This is the floor of a small ducted quadcopter frame, and 3,000 are needed a year. From its centre, with y toward the nose, it carries circuit boards on 20 mm (M2) and 30.5 mm (M3) squares, ties through 3.5 mm holes at (±10, 0) and (0, ±10), M3 standoffs at (±15, 64) and (±7.1, -63.5), and four arms that lie on it with roots 24 to 33.5 mm fore and aft of the centre. Eight M3 screws at (±4.8, ±28.8) and (±16.2, ±25.8) hold and locate the arms under clamps; two upright camera plates, 2 mm thick, each stand in it with a tab 5 mm long and 1.7 mm deep at (±10.6, 68). Each motor lifts 4 N at (±63.3, ±51.3), a crash may put 50 N on a duct's rim, and the upper face is 5 mm above the ground with screw heads 1.65 mm high below the plate.

The plate is flat, full of holes and sits under live boards, so it is routed from phenolic laminate, which insulates. At 2 mm thick it leaves 1.35 mm between the screw heads and the ground, and it holds the 1.7 mm tabs within its thickness.

At the inner arm screws a motor bends it with 4 × 58.5 = 234 N·mm. If the strip under the roots took all of that, without the clamp, the 6.4 mm left beside the hole would see 234 / (6.4 × 2² / 6) = 55 MPa, under half of the material's strength. Crash loads are still to be tested.

The arm screws get close 3.1 mm holes because they locate the arms; the standoff screws get 3.2 mm. The outline is 39 mm wide at the outer board holes, narrows between them and widens under the arms' roots, and windows lighten nose and tail. The tab slots have relieved corners, since a round cutter would leave radii there for the tabs to ride on.

CAD program (FreeCAD, mm):

```python
"""Bottom plate."""

import math

import FreeCAD as App
import Part
from FreeCAD import Vector

PLATE_T = 2
M2_CLEAR, M3_CLEAR = 2.2, 3.2
M3_CLOSE = 3.1  # the arm screws stand in these holes as the arms' dowels
WINDOW_R = 1
FRONT_POST, REAR_POST = (15, 64), (7.1, -63.5)
ROOT_SCREWS = [(4.8, 28.8), (16.2, 25.8)]
CAMERA_W = 19.2
CHEEK_X = (CAMERA_W + PLATE_T) / 2
TAB_W = 5
TAB_END_PLAY, TAB_SIDE_PLAY = 0.05, 0.1  # in all; the sheet is bought to 0.1 on its thickness
DOG_BONE_D, DOG_BONE_INSET = 1.2, (0.3, 0.5)  # clears the slot's corners, so that a tab bears on flat ends
BOTTOM_TAB_Y = 68
STACKS = [(20, M2_CLEAR), (30.5, M3_CLEAR)]
TIE_HOLE, TIE_CIRCLE = 3.5, 20
BOTTOM_WAIST = [(15, 35.5, 4), (26.5, 27, 3), (19.5, 21, 3), (19.5, 12.5, 6)]
BOTTOM_NOSE = [(0, 78, 10), (11.5, 80, 4), (20.3, 64, 4), (13, 56, 6), (13, 44, 15)]
BOTTOM_TAIL = [(11, -43, 10), (11, -57, 10), (12.6, -64.5, 5), (10, -69, 2.5), (5, -69, 2.5), (2.5, -63.5, 2)]
BOTTOM_OUTLINE = [*BOTTOM_NOSE, *BOTTOM_WAIST, (12.3, 0, 10), *[(x, -y, r) for x, y, r in BOTTOM_WAIST[::-1]], *BOTTOM_TAIL]
BOTTOM_WINDOWS = [[(1.5, 41.2), (7.8, 38.6), (7.8, 34.5), (1.5, 34.5)],
                  [(1.5, 51.2), (7.8, 48.6), (7.8, 40.4), (1.5, 43)],
                  [(1.5, 61), (7.8, 58.4), (7.8, 50.4), (1.5, 53)],
                  [(1.5, 74), (7, 74), (7, 64), (1.5, 66)],
                  [(1.5, -34.5), (7, -34.5), (7, -43), (1.5, -45)],
                  [(1.5, -46.8), (7, -44.8), (7, -54), (1.5, -56)]]


def profile(corners):
    """A flat shape from its corners; those without a radius get a window's."""
    points = [Vector(c[0], c[1], 0) for c in corners]
    radii = [c[2] if len(c) > 2 else WINDOW_R for c in corners]
    arcs = []
    for i, (point, radius) in enumerate(zip(points, radii)):
        back = (points[i - 1] - point).normalize()
        ahead = (points[(i + 1) % len(points)] - point).normalize()
        half_angle = back.getAngle(ahead) / 2
        setback = radius / math.tan(half_angle)
        middle = (back + ahead).normalize() * (radius / math.sin(half_angle) - radius)
        arcs.append((point + back * setback, point + middle, point + ahead * setback))
    edges = []
    for i, arc in enumerate(arcs):
        edges.append(Part.Arc(*arc).toShape())
        edges.append(Part.LineSegment(arc[2], arcs[(i + 1) % len(arcs)][0]).toShape())
    return Part.Face(Part.Wire(edges))


def symmetric(half):
    return half + [(-x, y, r) for x, y, r in half[::-1] if x]


def left_and_right(points):
    return [(side * x, y) for x, y in points for side in (1, -1)]


def window_pair(corners):
    return [profile([(side * x, y) for x, y in corners]) for side in (1, -1)]


def grid(dx, dy):
    return [(x, y) for x in (-dx / 2, dx / 2) for y in (-dy / 2, dy / 2)]


def holes(points, diameter):
    return [Part.makeCylinder(diameter / 2, PLATE_T, Vector(x, y, 0)) for x, y in points]


def tab_slots(ys):
    """Dog-boned slots for the tabs of both cheeks."""
    width, length = PLATE_T + TAB_SIDE_PLAY, TAB_W + TAB_END_PLAY
    bones = grid(width - 2 * DOG_BONE_INSET[0], length - 2 * DOG_BONE_INSET[1])
    slots = []
    for x, y in left_and_right([(CHEEK_X, y) for y in ys]):
        slot = Part.makeBox(width, length, PLATE_T, Vector(x - width / 2, y - length / 2, 0))
        slot = slot.multiFuse(holes([(x + dx, y + dy) for dx, dy in bones], DOG_BONE_D))
        slots.append(slot.removeSplitter())
    return slots


POSTS = left_and_right([FRONT_POST, REAR_POST])
NUTS = [(x, end * y) for end in (1, -1) for x, y in left_and_right(ROOT_SCREWS)]
TIES = [(TIE_CIRCLE / 2, 0), (0, TIE_CIRCLE / 2), (-TIE_CIRCLE / 2, 0), (0, -TIE_CIRCLE / 2)]

plate = profile(symmetric(BOTTOM_OUTLINE)).extrude(Vector(0, 0, PLATE_T))

cutters = []
for window in BOTTOM_WINDOWS:
    cutters += [face.extrude(Vector(0, 0, PLATE_T)) for face in window_pair(window)]
cutters += tab_slots([BOTTOM_TAB_Y])
cutters += holes(POSTS, M3_CLEAR)
cutters += holes(NUTS, M3_CLOSE)
for pitch, hole in STACKS:
    cutters += holes(grid(pitch, pitch), hole)
cutters += holes(TIES, TIE_HOLE)

result = plate.cut(cutters).removeSplitter()
Part.show(result)
```
